The hollow nose of a forklift's traversing arm holds an upright pivot housing 170 mm in diameter. The housing is held at two levels: in the arm's floor, and in a thick web whose underside is 102.5 mm above the floor. With a load out to the side, the pivot carries 13.6 kN m, and the two levels, 134 mm apart at their middles, are pushed opposite ways across the arm with about 100 kN. The arm's side walls are 208 mm apart inside, and alone they would bend. Design a piece that keeps the web from shifting sideways over the floor. The web reaches 150 mm behind the pivot axis, so the room runs from there to the housing. 120 a year.

The side walls are weak against a sideways push, but a plate standing across the arm takes it in its own plane, as shear. So the rib is a plain rectangle, 208 x 102.5 mm, that fills the opening and is welded to floor, walls and web.

In 19 mm S355 the shear is 100,000 / (208 x 19) = 25 MPa. That is low, and it leaves plenty for welds that don't reach full depth. There is no window in it, since nothing has to pass and a hole would put the bending back.

It stands with its front face 123 mm behind the pivot axis. That leaves 38 mm to the housing, enough to fit the housing later without touching a weld. Its rear face is 8 mm inside the web's edge, which gives a ledge for the weld. The piece is laser-cut with straight edges and needs no machining.

The model, in build123d:

```python
"""Nose rib, drawn lying flat.

x runs across the arm from its middle, y is the height above the ground with the carriage raised 600,
so that the top of the arm's floor is at y = 919, and z runs from the rib's front face to its rear.
"""

import math
from build123d import *

T16 = 15.88
T19 = 19.05
T25 = 25.4
T38 = 38.1
LIFTED = 600
FRAME_Z = (LIFTED + 235, LIFTED + 960)
ARM_X = 120
ARM_Z = (FRAME_Z[0] + 84, FRAME_Z[1] - 84)
ARM_IN = ARM_X - T16
HOUSING_HEAD = (236, 70)
HOUSING_H = 244
HOUSING_Z = ARM_Z[0] - T25 - HOUSING_HEAD[1]


def outline(points):
    """A flat face through corners (u, v) or (u, v, radius)."""
    edges, ends = [], []
    for before, here, after in zip(points[-1:] + points[:-1], points, points[1:] + points[:1]):
        corner = Vector(*here[:2])
        a, b = (Vector(*before[:2]) - corner).normalized(), (Vector(*after[:2]) - corner).normalized()
        radius, half = (here[2] if len(here) > 2 else 0), math.radians(a.get_angle(b)) / 2
        ends.append((corner + a * (radius / math.tan(half)), corner + b * (radius / math.tan(half))))
        if radius:
            edges.append(Edge.make_three_point_arc(ends[-1][0], corner + (a + b).normalized() * (radius / math.sin(half) - radius), ends[-1][1]))
    edges += [Edge.make_line(p[1], q[0]) for p, q in zip(ends, ends[1:] + ends[:1]) if (p[1] - q[0]).length > 1e-6]
    face = Face(Wire.combine(edges)[0])
    return face if face.normal_at().Z > 0 else -face


def rect(u0, u1, v0, v1, radius=0):
    return [(u0, v0, radius), (u1, v0, radius), (u1, v1, radius), (u0, v1, radius)]


def pair(u):
    return (-u, u)


WEB_Z = HOUSING_Z + HOUSING_H - 8 - T38
points = rect(*pair(ARM_IN), ARM_Z[0], WEB_Z)
t = T19
holes = ()
windows = ()

with BuildPart() as piece:
    with BuildSketch():
        add(outline(points))
        for opening in windows:
            add(outline(opening), mode=Mode.SUBTRACT)
        for diameter, places in holes:
            with Locations(*places):
                Circle(diameter / 2, mode=Mode.SUBTRACT)
    extrude(amount=t)

result = piece.part
```
